This plate closes a quadcopter's frame from below. It clamps four arms against a deck above them and carries a kit of 2.7 kg on two 20 mm webbing straps.

Datum: the middle of the four rotors, nose toward -y. The arms have 3.4 mm holes for M3 screws at (±8.9, -39.5), (±21.4, -45.9), (±6.4, -27.3) and (±19.3, -12.0). The rear arms are 15 mm wide and run aft from (0, -35) at 50 degrees to the x axis; the straps can't pass through them. The kit must hang centred on y = 13, and at full thrust it pulls with 70 N. Outdoor use, with landings on grit. We need 6,000 a year.

The plate has two jobs: a clamp round eight screws and a hanger behind them. I make it from 3 mm 6061-T6. At 6,000 a year a pierce-and-blank die pays, so every opening is wider than the sheet is thick: 3.4 mm holes and 3.5 mm slots.

Lobes follow the outer screws with at least 3 mm of metal round each hole. Behind them a keel 27 mm wide runs to y = 41. It has two pairs of 22 x 3.5 mm slots, centred on y = 13 and clear of the rear arms. Each strap goes up through one slot, over an 11.5 mm bridge and down through the other.

For strength I take 70 N at 25 mm from the rear screws, 1.75 N m, on the keel's net 20 x 3 mm. That is 58 MPa, or 59 with the slots' rims rounded, against about 240 at yield. The keel's corners are rounded in plan. Piercing leaves the slots' edges sharp and burred, and they would cut the webbing that holds the kit. So a cutter then rounds the rims of all four slots to a 0.5 mm radius on both faces, ahead of the anodising. Black anodising protects it from wet and wear.

The model, in CadQuery:

```python
"""Bottom plate. Clamps the arms, and runs aft as a keel: each payload strap goes up through one slot, across and down through its fellow."""

import math
import cadquery as cq

SIDES = (1, -1)
PLATE_T = 3
HUB_Y = -35
ARM_ANGLE = {"front": -27, "rear": 50}
ARM_SCREWS = {"front": (10, 24), "rear": (10, 30)}  # along the arm
M3_CLEAR = 3.4
PAYLOAD_Y, KEEL_HALF, KEEL_END = 13, 13.5, 41  # the kit hangs behind the rotors' middle, to offset the battery, whose weight lies in front of it
SLINGS, SLING_SIZE = [(a * 7.5, PAYLOAD_Y + b * 13.5) for a in SIDES for b in SIDES], (22, 3.5)  # two pairs of slots for 20 mm straps
SLING_RIM_R = 0.5  # on both faces, so that the slots don't cut the straps


def polar(r, angle):
    return r * math.cos(math.radians(angle)), r * math.sin(math.radians(angle))


def both_sides(half):
    """The corners of a symmetric outline from those of its right half."""
    return half + [(-x, y, r) for x, y, r in reversed(half)]


def plate(corners):
    """A plate with corners (x, y, radius)."""
    body = cq.Workplane("XY").polyline([(x, y) for x, y, _ in corners]).close().extrude(PLATE_T)
    for x, y, r in corners:
        if r:
            body = body.edges(cq.selectors.NearestToPointSelector((x, y, PLATE_T / 2))).fillet(r)
    return body


def on_arm(end, along, across=0, side=1):
    """The point in plan that lies so far along an arm from the hub, and across it."""
    (x, y), (dx, dy) = polar(along, ARM_ANGLE[end]), polar(across, ARM_ANGLE[end] + 90)
    return side * (x + dx), HUB_Y + y + dy


ARM_HOLES = [on_arm(end, along, 0, s) for end in ARM_SCREWS for s in SIDES for along in ARM_SCREWS[end]]


def bottom_corners():
    return both_sides([(11, -58, 6), (28.5, -49, 5.5), (19, -30, 12), (27, -7, 5.5), (KEEL_HALF, -6, 5), (KEEL_HALF, KEEL_END, 4)])


# Takes in the slots, but neither the arm holes nor the outline
slot_area = cq.selectors.BoxSelector((-10, PAYLOAD_Y - 25, -1), (10, PAYLOAD_Y + 25, PLATE_T + 1), boundingbox=True)

result = (
    plate(bottom_corners())
    .pushPoints(ARM_HOLES)
    .circle(M3_CLEAR / 2)
    .cutBlind(PLATE_T)
    .pushPoints(SLINGS)
    .slot2D(*SLING_SIZE, angle=90)
    .cutBlind(PLATE_T)
    .faces("|Z")
    .edges(slot_area)
    .fillet(SLING_RIM_R)
)
```
